This is the left side cover of a small quadcopter; it keeps grass out, lets light from lamps inside show, and must open without screws. Places are x left, y aft from midway between the motors, z up from the ground. It fits between a top plate at z 37 and a deck at z 15, or a lower plate at z 6 ahead of y -57.5, behind a cage that slopes from y -92.6 to -83, and holds on 5 mm posts at (12.5, -52.5) and (12.5, -3), and on a tail wall that starts at y 38.6, with its inner face at x 12.9. The speed controller, a circuit board at z 19.2 to 21.2, reaches x 16 between y -49 and -7. The flight controller, a board above it at z 25.1 to 26.7, reaches x 13.2, and x 14.2 at a tongue between y -33.2 and -22.8. A USB-C socket, 8.94 x 3.2 mm, faces out at (15.6, -28, 28.3); its plug's grip is 12.35 x 6.5 mm. Two battery straps, 20 x 2 mm, pass under the top plate, centred on y -27.5 and 13. Motor leads enter over the deck near y -44 and -12, and a 10 W video unit behind y 4, which reaches x 15.25, needs air. Yearly need: 5,000.

Snaps that are opened often need a tough plastic, and 5,000 covers a year pay for a tool: PA6, injection moulded, with a wall of 1.3 mm, measured straight through from the side; square to its steepest flanks it is 0.8 mm.

- **Holding:** a hook at the rear tucks behind the tail's wall. The panel then swings shut, and forks at two heights snap sideways on each post. Their throat is 4.5 mm for a 5 mm post. Slits beside each fork's stop let the prongs bend from the wall. The hook's root is 1.2 mm wide and joins the panel's slanting end over its whole width: its front corner lies at (14.8, 37.1), inside the wall, whose inner face is there at x 14.65. With that corner at x 14.3, only 0.7 mm of the root would join, beside a wedge-shaped gap that a mould's straight pull can't form.
- **USB:** the opening has 0.9 mm of play round the socket. It lies in a sunken bay that clears the plug's grip by 1 mm, so that the plug goes fully home. The wall behind is thinned to 0.7 mm to stay clear of the board.
- **Edges:** the upper edge drops to z 35 in two lanes for the straps. Notches in the lower edge let the motor leads in.
- **Light and air:** windows at front, middle and rear take translucent inserts, and two rows of slanted slots air the video unit.

CAD program (build123d, mm):

```python
"""Left panel."""

import math
from functools import cache
from build123d import *

PLATE_T = 3
ARM_T = 6
STANDOFF_L = 22
BOTTOM_Z = 3
ARM_Z = BOTTOM_Z + PLATE_T
MIDDLE_Z = ARM_Z + ARM_T
DECK_Z = MIDDLE_Z + PLATE_T
TOP_Z = DECK_Z + STANDOFF_L
PRESS_NUT_H = 1.5
FRONT_POST = (12.5, -52.5)
MIDDLE_POST = (12.5, -3)
STACK_Y = -28
DRAFT = 1
PANEL_WALL = 1.3
PANEL_PLAN = [(13.5, -60), (16.5, -55), (16.5, -50.4), (18.2, -48.6), (18.2, -6), (16.7, 3), (16.7, 36), (15, 38.5)]  # 0.8 clear of the speed controller
PANEL_FACETS = [
    (16.8, [(-100, 0), (-86, 0), (-85.5, 10.3), (-100, 10.3)], (1, 0.8, 1.2, 1)),
    (15.3, [(-100, 1), (-83.5, 1), (-83.5, 10), (-78.8, 20), (-100, 20)], (1, 0.8, 0.8, 1.3, 1)),
    (16, [(-100, 30.5), (-79, 30.5), (-79, 45), (-100, 45)], (0.8, 4, 1, 1)),
    (15, [(-78, 2), (-67.5, 2), (-67.5, 8.3), (-71, 11.8), (-75.5, 11.8), (-78, 7)], (1, 0.9, 0.9, 0.9, 0.9, 0.9)),
    (19, [(-47.5, 8), (-7.5, 8), (-7.5, 19), (-20.5, 23.4), (-37.5, 23.4), (-47.5, 19.3)], (1, 0.9, 0.8, 0.8, 0.8, 0.9)),
    (19.6, [(-37, 19), (-34, 16.2), (-27, 16.2), (-22.5, 20), (-22.5, 23), (-37, 23)], (1, 0.9, 1, 1, 1, 1)),
    (17.1, [(4, 17), (34, 17), (34, 28.8), (4, 28.8)], (1, 1, 1, 1))]
PANEL_SHOULDER = (14.3, [(9, 36), (35, 36), (35, 50), (9, 50)], (0.85, 0.9, 1, 2))  # sunk under the rear strap
PANEL_BAY = (15.7, [(-35.3, 24), (-20.7, 24), (-20.7, 27), (-17, 30.5), (-17, 50), (-39, 50), (-39, 30.5), (-35.3, 27)], (0.75, 0.75, 1.4, 1.95, 1, 1.4, 1.1, 0.75))  # 1 clear of a USB-C plug's grip, 12.35 x 6.5
PANEL_RELIEF, PANEL_RELIEF_WALL = [(-35.2, 24.1), (-20.8, 24.1), (-20.8, 27.7), (-35.2, 27.7)], 0.7  # thinned from inside, 0.8 clear of the flight controller's tongue
STRAP_Z = TOP_Z - 2  # the floor of two lanes under the top plate, each for one of the pack's straps, 20 x 2 at most
PANEL_FOOT, PANEL_TOP = ARM_Z + 0.2, TOP_Z - 0.2
PANEL_OUTLINE = [(-92.4, PANEL_FOOT), (-57.7, PANEL_FOOT), (-57.7, DECK_Z), (-50.8, DECK_Z), (-49.8, 18.5), (-38.5, 18.5), (-35.5, DECK_Z), (-22, DECK_Z), (-19, 18.5), (-5.5, 18.5), (-2.5, DECK_Z),
                 (10, DECK_Z), (12, 16.2), (27, 16.2), (29, DECK_Z), (38.3, DECK_Z), (38.3, PANEL_TOP), (29.5, PANEL_TOP), (29.5, 35.2), (26, 35.2), (26, PANEL_TOP), (24.5, PANEL_TOP), (23.5, STRAP_Z),
                 (2.5, STRAP_Z), (1.5, PANEL_TOP), (-13.5, PANEL_TOP), (-16.5, STRAP_Z), (-38.5, STRAP_Z), (-38.5, PANEL_TOP),
                 (-82.8, PANEL_TOP), (-82.8, 31.4), (-84.2, 29.9), (-92.4, 13.4)]
FRONT_LIGHTS = [[(-75.2, 27.8), (-78.4, 22.1), (-75.9, 20.4), (-73.5, 24.2), (-71.5, 24.6), (-69.9, 27.8)],
                [(-86.5, 16.4), (-87.2, 14.3), (-85.5, 12.3), (-82.2, 12.3), (-80.4, 16.4)],
                [(-73.9, 14.8), (-73.9, 13.4), (-69.3, 13.4), (-65.4, 9.3), (-64.4, 10.3), (-68.7, 14.8)],
                [(-62.2, 29.1), (-62.2, 27.4), (-58, 27.4), (-58, 29.1)], [(-62.2, 26), (-62.2, 24.3), (-58, 24.3), (-58, 26)]]
MIDDLE_LIGHTS = [[(-42, 29.4), (-40.4, 26.9), (-42.6, 24.9), (-41, 23.7), (-38.3, 26.6), (-40.4, 29.7)], [(-18.6, 28.1), (-13.8, 23.8), (-12.6, 25.1), (-17.4, 29.4)]]
REAR_LIGHTS = [[(8, 33.8), (9.2, 32.1), (13.5, 32.1), (13.5, 33.5), (10, 33.5), (9, 34.3)], [(26, 33.8), (26.5, 32.3), (30.5, 32.3), (32, 33.8)], [(30.7, 34.8), (33, 34.8), (34.5, 36.2), (32, 36.2)]]
GLOW_SLOT = [(4.5, 29.9), (35, 29.9), (35, 30.9), (4.5, 30.9)]
VENTS, VENT_PITCH, VENT_Y, VENT_ROWS, VENT_L, VENT_W, VENT_ANGLE, VENT_STUB_L = 7, 2.4, 11.4, (20.5, 25.8), 4.6, 1, -48, 2  # a short slot fills each end of a row
USB_W = 8.94
USB_H = 3.2
USB_PLAY = 0.9
FORK_W, FORK_T, FORK_HOLE, FORK_THROAT, FORK_MOUTH, FORK_REACH, FORK_STOP_W, FORK_Z = 7.2, 3, 5.2, 4.5, 5.6, 3, 1, (24, 32)
PANEL_HOOK, PANEL_HOOK_Z = [(14.8, 37.1), (14.3, 38.3), (12.7, 38.3), (12.7, 39.5), (12.3, 39.9), (11.5, 39.9), (11.5, 37.1)], (30.3, 33.3)  # tucks behind the tail's wall; its root starts inside the panel's slanting end
BOARD_T = 1.6
GROMMET_UNDER = 2.9
GROMMET_OVER = 1.2
GROMMET_H = GROMMET_UNDER + BOARD_T + GROMMET_OVER
STACK_Z = DECK_Z + PRESS_NUT_H
FC_Z = STACK_Z + GROMMET_H + GROMMET_UNDER
USB_Z = FC_Z + BOARD_T + USB_H / 2


def anticlockwise(points):
    return points if sum(a[0] * b[1] - b[0] * a[1] for a, b in zip(points, points[1:] + points[:1])) > 0 else points[::-1]


def shape(points, corner=0, on=Plane.XY):
    """A polygon on a plane, with its corners rounded."""
    with BuildSketch(on) as sketch:
        Polygon(*anticlockwise(points), align=None)
        if corner:
            fillet(sketch.vertices(), corner)
    return sketch.sketch


def grown(points, by):
    """An anticlockwise outline with each side moved outward; by is one distance, or one for each side."""
    lines = []
    for k, (a, b) in enumerate(zip(points, points[1:] + points[:1])):
        nx, ny = (b[1] - a[1]) / math.dist(a, b), (a[0] - b[0]) / math.dist(a, b)
        lines.append((nx, ny, nx * a[0] + ny * a[1] + (by[k] if isinstance(by, (list, tuple)) else by)))
    return [((c * e - f * b) / (a * e - b * d), (a * f - d * c) / (a * e - b * d)) for (a, b, c), (d, e, f) in zip(lines[-1:] + lines, lines)]


def polar(radius, angle):
    return radius * math.cos(math.radians(angle)), radius * math.sin(math.radians(angle))


def lean(height, draft=DRAFT):
    """How far a drafted wall leans over that height."""
    return height * math.tan(math.radians(draft))


def side_plane(x):
    return Plane.YZ.offset(x)


def facet(x, outline, runs, to_x):
    depth = abs(to_x - x)
    with BuildPart() as body:
        loft([shape(outline, on=side_plane(x)), shape(grown(outline, [run * depth for run in runs]), on=side_plane(to_x))], ruled=True)
    return body.part


@cache
def skin(inset=0):
    """All that lies inboard of the left panel's outer face, or of a face that far behind it."""
    ends = [(PANEL_PLAN[-1][0], 70), (-30, 70), (-30, -120), (PANEL_PLAN[0][0], -120)]
    with BuildPart() as body:
        extrude(shape([(x - inset, y) for x, y in PANEL_PLAN + ends], on=Plane.XY.offset(-20)), 90)
        for x, outline, runs in PANEL_FACETS:
            add(facet(x - inset, outline, runs, 13 - inset))
        for (x, outline, runs), to_x in ((PANEL_SHOULDER, 17), (PANEL_BAY, 20)):
            add(facet(x - inset, outline, runs, to_x - inset), mode=Mode.SUBTRACT)
    return body.part


def through_wall(outlines):
    with BuildPart() as prisms:
        for outline in outlines:
            extrude(shape(outline, on=Plane.YZ), 25)
    return prisms.part


def panel_forks():
    """Drafted forks that stand off the wall and snap sideways on the standoffs."""
    tip, root, throat = -FORK_REACH, 6, -math.sqrt(FORK_HOLE ** 2 - FORK_THROAT ** 2) / 2
    prong = [(root, FORK_W / 2 + lean(10)), (throat, FORK_W / 2), (tip, FORK_MOUTH / 2 + 0.7), (tip, FORK_MOUTH / 2), (throat - 0.2, FORK_THROAT / 2), (0, FORK_THROAT / 2 - lean(2))]
    with BuildPart() as fork:
        extrude(shape(prong + [(x, -y) for x, y in prong[::-1]]), FORK_T, both=True)
        extrude(shape([(tip, lean(10) - FORK_T / 2), (root, -FORK_T / 2), (root, FORK_T / 2), (tip, FORK_T / 2 - lean(10))], on=Plane.XZ), FORK_W, both=True, mode=Mode.INTERSECT)
    with BuildPart() as forks:
        with Locations(*((*post, z) for post in (FRONT_POST, MIDDLE_POST) for z in FORK_Z)):
            add(fork.part)
        add(skin(PANEL_WALL), mode=Mode.INTERSECT)
    return forks.part


def fork_room(post):
    """Between a fork's prongs: the standoff, and a slit on each side of its stop, so that the prongs bend from the wall."""
    with BuildPart() as room:
        with BuildSketch(Plane.XY.offset(min(FORK_Z) - FORK_T / 2)):
            with Locations(post):
                Rectangle(FORK_HOLE, FORK_HOLE, align=(Align.MIN, Align.CENTER))
                Rectangle(FORK_HOLE, FORK_STOP_W, align=(Align.MIN, Align.CENTER), mode=Mode.SUBTRACT)
                Circle(FORK_HOLE / 2)
        extrude(amount=2 * STANDOFF_L)
        add(skin(PANEL_WALL), mode=Mode.INTERSECT)
    return room.part


@cache
def panel():
    with BuildPart() as wall:
        extrude(shape(PANEL_OUTLINE, on=Plane.YZ), 25)
        add(skin(), mode=Mode.INTERSECT)
        add(skin(PANEL_WALL), mode=Mode.SUBTRACT)
        add(through_wall(FRONT_LIGHTS + MIDDLE_LIGHTS + REAR_LIGHTS + [GLOW_SLOT]), mode=Mode.SUBTRACT)
        with BuildSketch(Plane.YZ):
            with Locations(*((VENT_Y + k * VENT_PITCH, z) for k in range(VENTS) for z in VENT_ROWS)):
                SlotOverall(VENT_L, VENT_W, rotation=VENT_ANGLE)
            dy, dz = polar((VENT_L - VENT_STUB_L) / 2, VENT_ANGLE)
            with Locations(*((VENT_Y + k * VENT_PITCH + way * dy, z + way * dz) for k, way in ((-1, 1), (VENTS, -1)) for z in VENT_ROWS)):
                SlotOverall(VENT_STUB_L, VENT_W, rotation=VENT_ANGLE)
        extrude(amount=25, mode=Mode.SUBTRACT)
        add(panel_forks())
        add([fork_room(FRONT_POST), fork_room(MIDDLE_POST)], mode=Mode.SUBTRACT)
        extrude(shape(PANEL_HOOK, on=Plane.XY.offset(PANEL_HOOK_Z[0])), PANEL_HOOK_Z[1] - PANEL_HOOK_Z[0])
    return wall.part


with BuildPart() as wall:
    add(panel())
    extrude(shape(PANEL_RELIEF, 0.5, Plane.YZ), PANEL_BAY[0] - PANEL_RELIEF_WALL, mode=Mode.SUBTRACT)
    with BuildSketch(Plane.YZ):
        with Locations((STACK_Y, USB_Z)):
            RectangleRounded(USB_W + 2 * USB_PLAY, USB_H + 2 * USB_PLAY, 1.9)
    extrude(amount=25, mode=Mode.SUBTRACT)

result = wall.part
```
